- This contact takes 200 A from a busway tab to a cable lug. It is pushed onto the tab and drawn off again, a stroke of 26 mm.
- Tab: 6.35 mm thick. Measured from the lug's face, its end is 44 mm away when plugged in and 70 mm when withdrawn.
- Plugged in, the contact line must lie at least 10 mm past the tab's end. Withdrawn, at least 5 mm of air must remain.
- Lug: 22 mm round, on an M8 bolt. The bolt's square nut, 13 x 13 mm, sits on the contact's far side and must not turn.
- A separate steel spring presses the contact together from outside, 50 mm from the lug's face.
- Room: 22.3 mm across the tab's thickness, 22.4 mm along its width.
- Current density 3.5 A/mm² at most; pushing on, 110 N at most.
- Indoors, dry. 6,000 a year, four per unit.

A U of copper strip grips the tab from both sides and bolts to the lug by its back. Copper ETP carries the current, and silver plating keeps the sliding faces conductive. At 6,000 a year, stamping and forming on a multi-slide pays.

The strip is 22 x 2 mm, so two legs give 88 mm²: 200 / 88 = 2.3 A/mm².

The legs pinch in to about 4.2 mm at 55 mm from the lug, 11 mm past the tab's end. The tab spreads each by about 1 mm. Beyond that line they flare to an 11 mm mouth, which leaves 2.3 mm each side to find the tab. The tips end at 64.5 mm, 5.5 mm short of the tab when withdrawn.

Inside, the back is 17 mm wide. The square nut measures about 18 mm over its corners, so the legs stop it turning. The 2 mm bends leave a 13 mm flat, just enough for it to seat.

Warm copper slowly loses its grip, so the steel spring backs the legs up.

The model, in CadQuery:

```python
"""Stab finger."""

import cadquery as cq

CLEAR8 = 8.4
FINGER, STRAP_WIDE = 2, 22

inside = STRAP_WIDE / 2 - FINGER - 0.5

# The points run along the inside of one leg, from its tip.
leg = [(5.5, -64.5), (2, -55), (inside, -14), (inside, -FINGER)]
path = [cq.Vector(x, z) for x, z in [(-x, z) for x, z in leg] + leg[::-1]]

# The metal lies left of the points; bends have an inner radius of one thickness.
lefts = [cq.Vector(0, 0, 1).cross(b - a).normalized() for a, b in zip(path, path[1:])]
near, far, bends = [], [], []
for p, a, b in zip(path, lefts[:1] + lefts, lefts + lefts[-1:]):
    q, turn = p + (a + b) * (FINGER / (1 + a.dot(b))), a.cross(b).z
    near.append((p.x, p.y))
    far.append((q.x, q.y))
    if a is not b:
        bends.append((p.x, p.y, FINGER + FINGER * (turn > 0)))
        bends.append((q.x, q.y, FINGER + FINGER * (turn < 0)))

finger = cq.Workplane("XZ").polyline(near + far[::-1]).close().extrude(STRAP_WIDE / 2, both=True)
for x, z, radius in bends:
    finger = finger.edges("|Y").edges(cq.selectors.NearestToPointSelector((x, 0, z))).fillet(radius)

# A hole in the back of the U
finger = finger.cut(
    cq.Workplane("XY").workplane(offset=-2 * FINGER).circle(CLEAR8 / 2).extrude(2 * FINGER)
)

result = finger
```
